Six AWG 32 flexible wires run from a circuit board to the moving thumb of a prosthetic hand, and something must hold them at the last fixed point so that the thumb's motion does not tug at the plug. A round metal post, 4.4 mm in diameter with 10.6 mm free between frame and board, stands nearby; the bundle should pass square to the post, 4.3 mm from its axis and about at mid-height, and it must be possible to lay the wires in after their plug is fitted. The space is dry and enclosed, the pull is only that of the slack wires, and 250 hands are built a year.

The load is tiny, so the clip can be one small nylon piece glued to the post. Its collar is 4 mm high and 6.6 mm across, with a 4.6 mm hole that slides over the post and leaves room for adhesive.

An eye on its side holds the bundle in a 1.9 mm hole, centred 4.3 mm from the post's axis. A plug would never pass that hole, so the eye is open outward through a 0.9 mm slot. The wires go in one at a time, and the bundle is then too thick to come out together. But the eye alone only guides them: at about 0.5 mm each over the insulation, six wires make a bundle of about 1.5 mm, which slides through the hole and passes the thumb's pull on to the plug, and a single wire can slip back out of the slot. So the bundle is tied tightly with lacing thread close to the eye on both sides, each tie built up to at least 2.5 mm across, with some slack left toward the plug. The ties can't pass the hole, so the eye takes the pull, and they keep the wires together at the slot. The eye is 3.2 mm wide, with about 0.95 mm of wall round the hole, so its lips can give a little.

Crossing holes and a slot would need slides in a mould. Sintered PA12 makes them directly, is tough enough to flex at this wall, and needs no tool for 250 pieces. Its holes can come out 0.2 mm too small, which is all of the collar's 0.2 mm of play on the post, so that hole is cleared with a 4.6 mm drill.

The part in build123d (millimetres):

```python
"""Cable clip. Sits on a board post; the thumb's wires are laid into its eye through the slot, and tied with lacing thread on both sides of it."""

import math
from build123d import *

CUT = Mode.SUBTRACT
PRESS = 0.02
FRAME_Z = (-6, 8.5)
SHELF_TOP = -3
BOARD_Z = -16.6
PIN = 3
CLIP_REACH = 4.3
CLIP_BORE = 1.9


def polar(r, angle, centre=(0, 0)):
    x, y, *_ = centre
    return x + r * math.cos(math.radians(angle)), y + r * math.sin(math.radians(angle))


def web(a, b):
    """Two circles (x, y, radius) and what lies between their tangents."""
    way = math.degrees(math.atan2(b[1] - a[1], b[0] - a[0]))
    side = math.degrees(math.acos((a[2] - b[2]) / math.dist(a[:2], b[:2])))
    near, far = ([polar(c[2], way + turn, c) for turn in turns] for c, turns in ((a, (side, 180, -side)), (b, (-side, 0, side))))
    return Face(Wire([Edge.make_three_point_arc(*near), Edge.make_line(near[2], far[0]), Edge.make_three_point_arc(*far), Edge.make_line(far[2], near[0])]))


POST_LINE = [(0, BOARD_Z), (2.2, BOARD_Z), (2.2, FRAME_Z[0]), ((PIN + PRESS) / 2, FRAME_Z[0]), ((PIN + PRESS) / 2, SHELF_TOP - 0.5), (PIN / 2 - 0.2, SHELF_TOP - 0.1), (0, SHELF_TOP - 0.1)]

with BuildPart() as piece:
    Cylinder(3.3, 4)
    with BuildSketch(Plane.YZ):
        add(web((1, 0, 1.9), (CLIP_REACH, 0, 1.9)))
        with Locations((CLIP_REACH, 0)):
            Circle(CLIP_BORE / 2, mode=CUT)
            Rectangle(3, 0.9, align=(Align.MIN, Align.CENTER), mode=CUT)
    extrude(amount=1.6, both=True)
    Hole(POST_LINE[1][0] + 0.1)  # cleared with a 4.6 mm drill after sintering

result = piece.part
```
